A drone's battery tray rests on two horizontal cross tubes, 20 mm in diameter, and this part joins tray to tube in four places. The tubes are not to be drilled here, and the tray's own holes decide where along the tube each part ends up.

From the tube's axis, the underside of the tray is 14 mm up. The tray is 2.5 mm thick and takes countersunk M3 × 8 screws 12 mm to either side of the axis. Below the tube there is free space, and a key can reach in level, square to the tube.

Packs and tray weigh 4.1 kg together. A hard landing multiplies that by ten, about 100 N on each part. Yearly need: 400.

The place along the tube is found only when the tray is laid on, so I use a slit ring that slides and is then pinched tight.

It is milled from 7075, with its whole outline cut from one side, and only 6 mm thick, since 100 N asks for little. The ring has 3 mm of wall around the 20 mm bore. On top is a flat foot 32 mm wide, at 14 mm, with two M3 threads 6.5 mm deep; the screws reach 5.5 mm into them. At ±12 mm these holes pass beside the tube's bore.

The 2 mm slit points down, away from the tray, between two jaws. The M3 pinch screw crosses them 20 mm below the axis, where its head clears the ring and a level key reaches it. One jaw has a clearance hole and the other the thread. The jaws run on to 29 mm.

The model, in build123d:

```python
"""Tray clamp."""

import math
from build123d import *

CLEAR = {1.6: 1.8, 3: 3.4, 4: 4.5, 5: 5.5}  # clearance holes
PITCH = {1.6: 0.35, 3: 0.5, 4: 0.7, 5: 0.8}
LEAD_IN = 0.5
CROSS_D = 20
RING_R, CLAMP_T, CLAMP_FOOT, SLIT, JAW, CLAMP_BLEND = 13, 6, 14, 2, 6, 2
TRAY_SCREW = 12
TRAY_THREAD = 6.5
TRAY_PINCH = 20
TRAY_LUG = 29
UP = (Align.CENTER, Align.CENTER, Align.MIN)


def rounded(corners):
    """A sketch through corners (x, y, radius)."""
    with BuildSketch() as outline:
        with BuildLine():
            Polyline([c[:2] for c in corners], close=True)
        make_face()
        for x, y, radius in corners:
            if radius:
                fillet(outline.vertices().sort_by_distance((x, y, 0))[0], radius)
    return outline.sketch


def both_halves(half):
    return half + [(-x, y, r) for x, y, r in reversed(half) if x]


def on_circle(sketch, radius):
    """The corners where something joins a circle about the origin."""
    return [v for v in sketch.vertices() if abs(math.hypot(v.X, v.Y) - radius) < 0.001 and abs(v.Y) > 0.001]


def drill(at, along, d, depth):
    with Locations(Plane(origin=at, z_dir=along)):
        Cylinder(d / 2, depth, align=UP, mode=Mode.SUBTRACT)


def tap_blind(at, along, m, depth):
    """A thread with its core hole three pitches deeper."""
    drill(at, along, m, depth)
    drill(at, along, m - PITCH[m], depth + 3 * PITCH[m])


def lead_in(at, along, d):
    with Locations(Plane(origin=at, z_dir=along)):
        Cone(d / 2 + LEAD_IN, d / 2 - LEAD_IN, 2 * LEAD_IN, align=UP, mode=Mode.SUBTRACT)


def lead_ins(d, width):
    """Both mouths of a bore along z."""
    for s in (1, -1):
        lead_in((0, 0, s * width / 2), (0, 0, -s), d)


with BuildPart() as clamp:
    with BuildSketch() as outline:
        Circle(RING_R)
        add(rounded(both_halves([(TRAY_SCREW + 4, 3, 1), (TRAY_SCREW + 4, CLAMP_FOOT, 1)])))
        add(rounded(both_halves([(JAW, -TRAY_LUG, 3), (JAW, 0, 0)])))
        fillet(on_circle(outline, RING_R), CLAMP_BLEND)
        Circle(CROSS_D / 2, mode=Mode.SUBTRACT)
        Rectangle(SLIT, TRAY_LUG, align=(Align.CENTER, Align.MAX), mode=Mode.SUBTRACT)
    extrude(amount=CLAMP_T / 2, both=True)
    lead_ins(CROSS_D, CLAMP_T)
    drill((0, -TRAY_PINCH, 0), (-1, 0, 0), CLEAR[3], JAW)
    drill((0, -TRAY_PINCH, 0), (1, 0, 0), 3, JAW)
    for x in (-TRAY_SCREW, TRAY_SCREW):
        tap_blind((x, CLAMP_FOOT, 0), (0, -1, 0), 3, TRAY_THREAD)

result = clamp.part
```
